- Joins the upright body of a boat's compass housing to its base plate, and finishes the foot, which is in plain view. Owners expect a moulded, traditional foot.
- Datum: top of the base plate, on the housing's axis.
- Body: brass tube, 91.5 mm outside radius, 0.8 mm wall. Its lower edge stands on this part.
- Base plate: flat brass with an opening of 88 mm radius, which must stay clear because the compass passes through it.
- Three fixing screws on a 100 mm radius have heads 10 mm across, so stay inside radius 95.
- A lamp box begins 50 mm up.
- Load: 60 N upward, if someone pulls the carrying handle while the housing is screwed down.
- Rain and salt spray. 300 a year.

A tube's bare 0.8 mm edge gives solder little to hold on a flat plate, so this ring turns a web inward under it. The web is flat from radius 88 to 91.4, about 1,900 mm² of solder. At 60 N that is 0.03 MPa.

The ring is spun from 0.8 mm brass C260 and bronzed. Above the web it rises 16 mm in two rounded beads, which give the moulded look. Between them a narrow waist, 0.05 mm clear of the tube, centres the body and takes solder, as does the top lip.

The lower bead reaches radius 94.5 and so clears the screw heads. Inside, it is wider than the waist above it, which would trap a solid mandrel. The ring is therefore spun on a split one. The middle is cut out last, to the plate's 88 mm radius.

The part in CadQuery (millimetres):

```python
"""Foot ring. Height 0 is the web's upper face, where the body stands, 0.8 mm above the top of the base plate."""

import math

import cadquery as cq

SHEET = 0.8
GAP = 0.05
OPENING_R = 88  # the compass goes in through the base
BODY_R = 91.5
SLEEVE_R = BODY_R + GAP
FOOT_LINE = [(OPENING_R, 0), (SLEEVE_R + 1, 0, 1.6), (SLEEVE_R + 2.5, 4.5, 4), (SLEEVE_R, 9.3, 1.6), (SLEEVE_R, 11, 1.6), (SLEEVE_R + 1.2, 13.6, 3), (SLEEVE_R, 16.2)]


def bent(corners, t=0):
    """The points of a line t to the left of the corners: its start, three for the arc at each corner, its end."""
    places = [cq.Vector(c[0], c[1]) for c in corners]
    ways = [(b - a).normalized() for a, b in zip(places, places[1:])]
    normals = [cq.Vector(-w.y, w.x) for w in ways]

    points = [places[0] + normals[0] * t]
    for i in range(1, len(corners) - 1):
        r = corners[i][2]
        u, v = ways[i - 1], ways[i]
        m, n = normals[i - 1], normals[i]
        turn = math.copysign(1, u.cross(v).z)  # 1 to the left, -1 to the right
        centre = places[i] - u * (r * math.tan(u.getAngle(v) / 2)) + m * (turn * r)
        reach = turn * r - t
        points += [centre - d * reach for d in (m, (m + n).normalized(), n)]
    points.append(places[-1] + normals[-1] * t)
    return [(p.x, p.y) for p in points]


def trace(sketch, points):
    """Draw a bent line on from its first point."""
    for i in range(1, len(points) - 1, 3):
        sketch = sketch.lineTo(*points[i]).threePointArc(points[i + 1], points[i + 2])
    return sketch.lineTo(*points[-1])


def wall(corners, t):
    """The section of sheet that lies t thick to the left of a bent line (to the right, if t is negative)."""
    near = bent(corners)
    far = bent(corners, t)[::-1]
    section = trace(cq.Workplane("XZ").moveTo(*near[0]), near)
    return trace(section.lineTo(*far[0]), far).close()


# the body's two beads are spun as a band of their own
foot = wall(FOOT_LINE, -SHEET).revolve(360, (0, 0, 0), (0, 1, 0))

result = foot
```
